Dust and fine chips must not reach the slides of a two-finger gripper. Design the cover that closes its front while the fingers move. Measure forward from the rear edge of the body's head, in mm.

- Head: 39 × 23.6, with a groove all round from 0.9 to 2.5, 0.6 deep.
- Fingers: 6.5 × 8 posts, centred ±12.2 from the middle at mid travel, moving ±1.63. Each has a groove from 14.0 to 15.5, 0.8 deep. A spring parks the fingers closed when the air is off.
- Inside: the fingers' guide, 38 × 23.2, stands from 3.4 to 10.2. The fingers' bases reach ±20.1 across and 10.5 forward. Moving screw heads reach ±20.8 across, from 6.6 to 9.4. Fixed bolt heads, 4.5 across, stand up to 12.1 at (±14.7, ±9.3).
- Outside limit: 50 × 33.

It goes on by hand over the finished gripper and must resist the fingers little, at 180 cycles a minute. 4,000 a year.

The cover must stretch over the posts and then flex at every stroke, so it is silicone with a 0.6 wall. It is pressed round a core and stripped off it.

Each finger passes through a pad 10.4 wide. A trough on each side, 2.8 wide and 1.8 deep, runs on over top and bottom in a V, so the pad moves by folding instead of by stretching the wall. The pads are moulded ±11.3 from the middle, near the closed position where the fingers park. Closing moves them 0.7 and opening 2.5.

That pull must not draw the collars out. Their openings are 3.9 × 5.4 on a 4.9 × 6.4 groove root, so they grip by 0.5 a side. They stretch about 60% once, over the post. The bead on the body is 0.2 a side tight.

Outside it measures 45 × 29.6, and it widens from the head to clear the screws.

Opening sets the troughs' width, as it moves each pad 2.5 toward its outer trough. In a trough 2.2 wide the walls would meet, and the last 0.3 would push the cover's side out. At 2.8 wide, the seam's ridges leave 2.6.

The model, in CadQuery:

```python
"""Dust cover. Forward is -x; x = 0 is the body's rear face, 35.8 behind the rear edge of its head."""

from math import atan, degrees, radians, sin
import cadquery as cq

BODY_T = 23.6
HEAD_W = 39
HEAD_AT = 35.8
BEAD_AT, BEAD_W, BEAD_DEPTH = 36.7, 1.6, 0.6  # groove for the cover's bead
PIVOT_Y = 10.6
LEVER_ARM = 9
STROKE = 3.9  # the piston's; its levers move each finger 3.26, less 0.24 of play
POSE = 0.9  # how far the piston stands from closed
MID_GAP = 17.9
POST_W = 6.5
POST_H = 8
POST_Y = (MID_GAP + POST_W) / 2 - PIVOT_Y
COLLAR_AT, COLLAR_W, COLLAR_DEPTH, COLLAR_R = 49.8, 1.5, 0.8, 1  # groove for the cover
COVER_FRONT_AT, COVER_W, COVER_H = 51.3, 45, 29.6
SEAM_W, SEAM_PROUD = 0.3, 0.1
LIP, SKIRT, BAND, HOOD = (40.6, 25, 1), (41.8, 26, 1.4), (COVER_W - 2 * SEAM_PROUD, 28.8, 1.8), (44.4, 28.2, 1.5)  # width, height, corner
SKIRT_AT, SLOPE_AT, BAND_AT, HOOD_AT, HOOD_EDGE = 37, 39.3, 42.6, 44.4, 0.8
PAD_W, FOLD_W, FOLD_DEPTH, FOLD_SIDE_DEPTH, FOLD_KNEE, FOLD_EDGE = 10.4, 2.8, 1.8, 1.4, 1.6, 0.4  # opening moves a pad 2.5 into its outer fold
APEX_AT, APEX_W, APEX_DEPTH = 43.2, 0.8, 0.5
COVER_RIB_W, COVER_RIB_AT, COVER_RIB_PROUD = 3.2, 42.2, 0.4
COVER_WALL, COLLAR_RIM, BEAD_PLAY = 0.6, 1, 0.05
BEAD_GRIP, COLLAR_GRIP = 0.2, 0.5  # bead and collars are moulded this much tighter than their grooves, and stay in them as the folds pull
LEVER_ANGLE = degrees(atan((POSE - STROKE / 2) / PIVOT_Y))
FINGER_SHIFT = LEVER_ARM * sin(radians(LEVER_ANGLE))
FINGER_Y = PIVOT_Y + FINGER_SHIFT
PAD_Y = FINGER_Y + POST_Y
SIDES = (1, -1)


def across(at):
    """The plane square to the bore at that distance from the rear face: y across, z up."""
    return cq.Workplane("YZ", origin=(-at, 0, 0))


def cover_section(size, inset=0):
    width, height, corner = size
    return (
        cq.Sketch()
        .rect(width - 2 * inset, height - 2 * inset)
        .vertices()
        .fillet(max(corner - inset, 0.3))
    )


def cover_slope(rear, front):
    """The slope from one section, at the skirt, to another, at the band."""
    return (
        across(SLOPE_AT)
        .placeSketch(rear, front.moved(cq.Location(cq.Vector(0, 0, SLOPE_AT - BAND_AT))))
        .loft(ruled=True)
    )


def mirrored(half):
    """The closed outline's points, from those on its positive side."""
    return half + [(x, -y) for x, y in half[::-1]]


def cover_folds(grow):
    """The four folds: a trough down the front that runs on over top and bottom, in a V round each finger's pad."""
    front, top = -COVER_FRONT_AT, HOOD[1] / 2
    inner, outer, knee = PAD_W / 2, PAD_W / 2 + FOLD_W, FOLD_KNEE - COVER_FRONT_AT
    tip, end = -APEX_AT - APEX_W, -APEX_AT
    half = [(end, APEX_W / 2), (knee, outer), (front - 1, outer), (front - 1, inner), (knee, inner)]
    floor = [(-APEX_AT + 1, top - APEX_DEPTH - grow), (front + FOLD_DEPTH + grow, top - FOLD_SIDE_DEPTH - grow)]
    points = half + [(tip, 0)] + [(x, -y) for x, y in half[::-1]]
    plan = cq.Wire.makePolygon([cq.Vector(x, y, 0) for x, y in points], close=True)
    for at, radius in ((knee, 1.5), (tip, 0.7), (end, 0.7)):
        plan = plan.fillet2D(radius, [v for v in plan.Vertices() if abs(v.X - at) < 0.001])
    if grow:
        plan = plan.offset2D(grow)[0]
    fold = (
        cq.Workplane("XY", obj=plan)
        .toPending()
        .extrude(COVER_H, both=True)
        .cut(cq.Workplane("XZ").polyline(mirrored(floor)).close().extrude(COVER_W, both=True))
    )
    return fold.translate((0, PAD_Y, 0)).union(fold.translate((0, -PAD_Y, 0)))


def cover_rib():
    """The rib between the pads, over top, front and bottom."""
    half = [(-SLOPE_AT - 1, SKIRT[1] / 2 - COVER_WALL), (-COVER_RIB_AT, COVER_H / 2), (-COVER_FRONT_AT - COVER_RIB_PROUD, COVER_H / 2)]
    return (
        cq.Workplane("XZ")
        .polyline(mirrored(half))
        .close()
        .extrude(COVER_RIB_W / 2, both=True)
        .edges("|Y")
        .edges("not >X")
        .fillet(2 * HOOD_EDGE)
        .faces("|Y")
        .edges("not >X")
        .fillet(HOOD_EDGE)
    )


def cover_seam():
    """The mould's seam: along the narrow sides, across the front and through the folds."""
    front = -COVER_FRONT_AT - SEAM_PROUD
    half = [(-SKIRT_AT, SKIRT[0] / 2 + SEAM_PROUD), (-SLOPE_AT, SKIRT[0] / 2 + SEAM_PROUD), (-BAND_AT, COVER_W / 2),
            (-HOOD_AT, COVER_W / 2), (-HOOD_AT, HOOD[0] / 2 + SEAM_PROUD), (front, HOOD[0] / 2 + SEAM_PROUD)]
    folds = (
        cq.Workplane("XY")
        .pushPoints([(front, side * PAD_Y + edge * (PAD_W + FOLD_W) / 2) for side in SIDES for edge in SIDES])
        .rect(2 * FOLD_DEPTH, FOLD_W - 2 * SEAM_PROUD)
        .extrude(SEAM_W, both=True)
    )
    fingers = (
        cq.Workplane("XY")
        .pushPoints([(front, side * PAD_Y) for side in SIDES])
        .rect(2 * COLLAR_W, POST_W + COLLAR_RIM)
        .extrude(SEAM_W, both=True)
    )
    return (
        cq.Workplane("XY")
        .polyline(mirrored(half))
        .close()
        .extrude(SEAM_W / 2, both=True)
        .edges("|Z")
        .edges("<X")
        .fillet(HOOD_EDGE + SEAM_PROUD)
        .cut(folds)
        .edges("|Z")
        .edges("<X")
        .filter(lambda e: abs(e.Center().y) < PAD_Y + PAD_W / 2 + FOLD_W)
        .fillet(FOLD_EDGE + SEAM_PROUD)
        .cut(fingers)
    )


def cover_skin():
    """The cover's outside as one solid: hood with its folds, band, slope, skirt and lip."""
    hood = (
        across(BAND_AT)
        .placeSketch(cover_section(HOOD))
        .extrude(BAND_AT - COVER_FRONT_AT)
        .faces("<X")
        .edges()
        .fillet(HOOD_EDGE)
    )
    folds = cover_folds(0)
    surfaces = (hood.shells().val(), folds.val() if folds.size() == 1 else cq.Compound.makeCompound(folds.vals()))

    def at_mouth(edge):
        """Whether the edge is one where a fold meets the hood's outside."""
        middle = cq.Vertex.makeVertex(*edge.positionAt(0.5).toTuple())
        return all(middle.distance(surface) < 0.001 for surface in surfaces)

    band = (
        across(BAND_AT)
        .placeSketch(cover_section(BAND))
        .extrude(BAND_AT - HOOD_AT)
        .cut(cover_folds(FOLD_EDGE + 0.05))
    )
    return (
        hood.cut(folds)
        .edges()
        .filter(at_mouth)
        .fillet(FOLD_EDGE)
        .union(band)
        .union(cover_slope(cover_section(SKIRT), cover_section(BAND)))
        .union(across(SKIRT_AT).placeSketch(cover_section(SKIRT)).extrude(SKIRT_AT - SLOPE_AT))
        .union(across(HEAD_AT).placeSketch(cover_section(LIP)).extrude(HEAD_AT - SKIRT_AT))
        .union(cover_rib())
        .union(cover_seam())
    )


def cover_room():
    """The cover's inside, with its openings for the body's head and the fingers; it runs on 1 past each."""
    head, bead, collar = (HEAD_W, BODY_T, 0.3), BEAD_DEPTH + BEAD_GRIP, COLLAR_DEPTH + COLLAR_GRIP
    pads = [(side * PAD_Y, 0) for side in SIDES]
    beads = (
        across(BEAD_AT + BEAD_PLAY)
        .rect(COVER_W, COVER_H)
        .rect(HEAD_W - 2 * bead, BODY_T - 2 * bead)
        .extrude(2 * BEAD_PLAY - BEAD_W)
    )
    collars = (
        across(COLLAR_AT + BEAD_PLAY)
        .pushPoints(pads)
        .rect(PAD_W + COVER_WALL, POST_H + 2 * COLLAR_RIM)
        .extrude(-COLLAR_W)
    )
    openings = (
        across(COLLAR_AT)
        .pushPoints(pads)
        .rect(POST_W - 2 * collar, POST_H - 2 * collar)
        .extrude(-COLLAR_W - 1)
        .edges("|X")
        .fillet(COLLAR_R - COLLAR_GRIP)
    )
    return (
        across(BAND_AT)
        .placeSketch(cover_section(HOOD, COVER_WALL))
        .extrude(BAND_AT - COVER_FRONT_AT + COVER_WALL)
        .union(cover_slope(cover_section(head), cover_section(HOOD, COVER_WALL)))
        .union(across(SLOPE_AT).placeSketch(cover_section(head)).extrude(SLOPE_AT - HEAD_AT + 1))
        .cut(cover_folds(COVER_WALL))
        .cut(beads)
        .cut(collars)
        .union(openings)
    )


result = cover_skin().cut(cover_room())
```
